Turned by hand, this nut raises the loaded cross pin of a steel prop and so tightens the prop under a beam.

Datum: the prop's axis and the nut's top face.
- Post thread: right-hand trapezoidal, 62 mm outside, 57 mm root, 8 mm pitch, 30° between flanks, painted.
- Pin: 14.3 mm rod lying across the top face through the axis. A side bar of the same rod, 40 mm from the axis, must rest on the face too.
- Handle: 15.9 mm rod turning on a level pivot line 54 mm from the axis. Its straight leg runs from the radial plane to 29.5 mm on one side, and ends in a 21 mm head. The rest hangs down on the other side and must swing freely.
- Loads: 20 kN through the pin; 400 N on the handle, 280 mm from the pivot; hammer blows to slacken it.
- Height at most 60 mm.
- Grit and rain; 50,000 a year.

A ring with an ear on one side and something to hit on the other is a casting, and the hammer rules out grey iron. I use ductile iron, sand cast and zinc plated. The mould parts through the axis and both lugs, with 2° of draft on the lugs and on the ring's underside. The underside stays as cast and runs 42 mm along the draw each way; flat, it would drag on the sand. So it rises 1.5 mm from the parting to the rim's sides. That 1.5 mm is added below the ring: cut out of the lower rim, it would leave only 1.5 mm of a 3 mm edge, too thin to cast well.

The ring is 45 mm high at its sides and 46.5 mm at the parting. Its rims are 84 mm across, so the side bar at 40 mm has a seat and the hanging handle still clears by 8 mm. Outside the bore's top chamfer the pin gets 10 mm of face on each side. Between the rims the waist narrows to 78 mm, leaving 7.6 mm over the thread grooves.

Face, bore and thread are cut in one chucking. The thread has 0.4 mm of play a side and runs out into a cored relief at the bottom.

The ear is solid, 32 mm along the pivot, with a drilled 17 mm hole. Opposite it, a round-ended striking lug, 22 mm wide, stands 14 mm beyond the rim.

The model, in CadQuery:

```python
"""Collar nut. Z is the prop's axis, upward; z = 0 is the underside at the rim's sides, and the top face is at z = NUT_H."""

import math

import cadquery as cq

THREAD_D = 62
PITCH = 8
THREAD_DEPTH = 2.5
THREAD_ANGLE = 30
GROOVE_FLOOR = 3.5
THREAD_PLAY = 0.4  # a side, room for powder and grit
THREAD_CHAMFER = 3  # to below the root, so that no feather edge is left
NUT_H = 45
NUT_BORE = THREAD_D - 2 * THREAD_DEPTH + 2 * THREAD_PLAY
RELIEF_D = NUT_BORE + 2 * THREAD_CHAMFER  # cored from below; the thread runs out in it
RELIEF_H = 5
WAIST_D = 78
RIM_D = 84
RIM_H = 3
STRIKER_H = 26
STRIKER_W = 22
STRIKER_REACH = 56  # from the axis
EAR_H = 32  # solid ear for the handle
EAR_LEFT = 3  # the ear is set aside, so that the handle stands nearly radial
EAR_RIGHT = 29
EAR_HOLE_D = 17
PIVOT_Y = 54
CAST_DRAFT = 2
UNDER_DROP = RIM_D / 2 * math.tan(math.radians(CAST_DRAFT))  # the underside's draft, from the rim's sides to the parting
CAST_FILLET = 2.5
LUG_EDGE_R = 2


def thread_groove(floor_r, way):
    """One turn of the groove, from +X at z = 0; it opens outward (way = 1) or inward (-1)."""
    depth = THREAD_DEPTH + 1
    floor = GROOVE_FLOOR / 2
    mouth = floor + depth * math.tan(math.radians(THREAD_ANGLE / 2))
    mouth_r = floor_r + way * depth
    return (
        cq.Workplane("XZ")
        .polyline([(floor_r, -floor), (mouth_r, -mouth), (mouth_r, mouth), (floor_r, floor)])
        .close()
        .sweep(cq.Wire.makeHelix(PITCH, PITCH, floor_r), isFrenet=True)
    )


def lug(reach, height, left, right):
    """Runs from the nut's axis to y = reach, drafted both ways from the parting."""
    parting = cq.Workplane("YZ", origin=(0, reach / 2, NUT_H / 2))
    left_half = parting.slot2D(abs(reach), height).extrude(-left, taper=CAST_DRAFT)
    right_half = parting.slot2D(abs(reach), height).extrude(right, taper=CAST_DRAFT)
    return left_half.union(right_half).faces("|X").edges().fillet(LUG_EDGE_R)


def nut_body():
    """The nut's outside as cast, parted on the YZ plane: a striking lug, the handle's ear and two rims."""
    cove = (RIM_D - WAIST_D) / 2
    body = (
        cq.Workplane("XY")
        .cylinder(NUT_H, WAIST_D / 2, centered=(True, True, False))
        .union(lug(-STRIKER_REACH, STRIKER_H, STRIKER_W / 2, STRIKER_W / 2))
        .union(lug(PIVOT_Y + EAR_H / 2, EAR_H, EAR_LEFT, EAR_RIGHT))
    )
    waist = max(body.faces("%CYLINDER").vals(), key=lambda face: face.Area())
    roots = [edge for root in waist.innerWires() for edge in root.Edges()]
    body = body.newObject(roots).fillet(CAST_FILLET)

    low = RIM_H + cove
    high = NUT_H - low
    mid = cove * math.sqrt(0.5)
    rims = (
        cq.Workplane("XZ")
        .moveTo(0, -2 * UNDER_DROP)
        .lineTo(RIM_D / 2, -2 * UNDER_DROP)
        .lineTo(RIM_D / 2, RIM_H)
        .threePointArc((RIM_D / 2 - mid, low - mid), (WAIST_D / 2, low))
        .lineTo(WAIST_D / 2, high)
        .threePointArc((RIM_D / 2 - mid, high + mid), (RIM_D / 2, NUT_H - RIM_H))
        .lineTo(RIM_D / 2, NUT_H)
        .lineTo(0, NUT_H)
        .close()
        .revolve(360, (0, 0, 0), (0, 1, 0))
    )
    # Trims the underside to its draft, lowest at the parting
    below = (
        cq.Workplane("XZ")
        .polyline([
            (0, -UNDER_DROP), (RIM_D, UNDER_DROP), (RIM_D, -3 * UNDER_DROP),
            (-RIM_D, -3 * UNDER_DROP), (-RIM_D, UNDER_DROP),
        ])
        .close()
        .extrude(RIM_D, both=True)
    )
    return body.union(rims).cut(below)


groove = thread_groove(NUT_BORE / 2 + THREAD_DEPTH, -1)
thread = cq.Workplane("XY").newObject(
    [groove.val().translate(cq.Vector(0, 0, NUT_H - (turn + 0.5) * PITCH)) for turn in range(NUT_H // PITCH + 2)]
)
bore = (
    cq.Workplane("XZ")
    .polyline([
        (0, -2 * UNDER_DROP), (RELIEF_D / 2, -2 * UNDER_DROP),
        (RELIEF_D / 2, RELIEF_H), (NUT_BORE / 2, RELIEF_H + THREAD_CHAMFER),
        (NUT_BORE / 2, NUT_H - THREAD_CHAMFER), (RELIEF_D / 2, NUT_H), (0, NUT_H),
    ])
    .close()
    .revolve(360, (0, 0, 0), (0, 1, 0))
)
ear_hole = (
    cq.Workplane("YZ", origin=(0, PIVOT_Y, NUT_H / 2))
    .circle(EAR_HOLE_D / 2)
    .extrude(RIM_D / 2, both=True)
)

result = nut_body().cut(bore).cut(thread).cut(ear_hole)
```
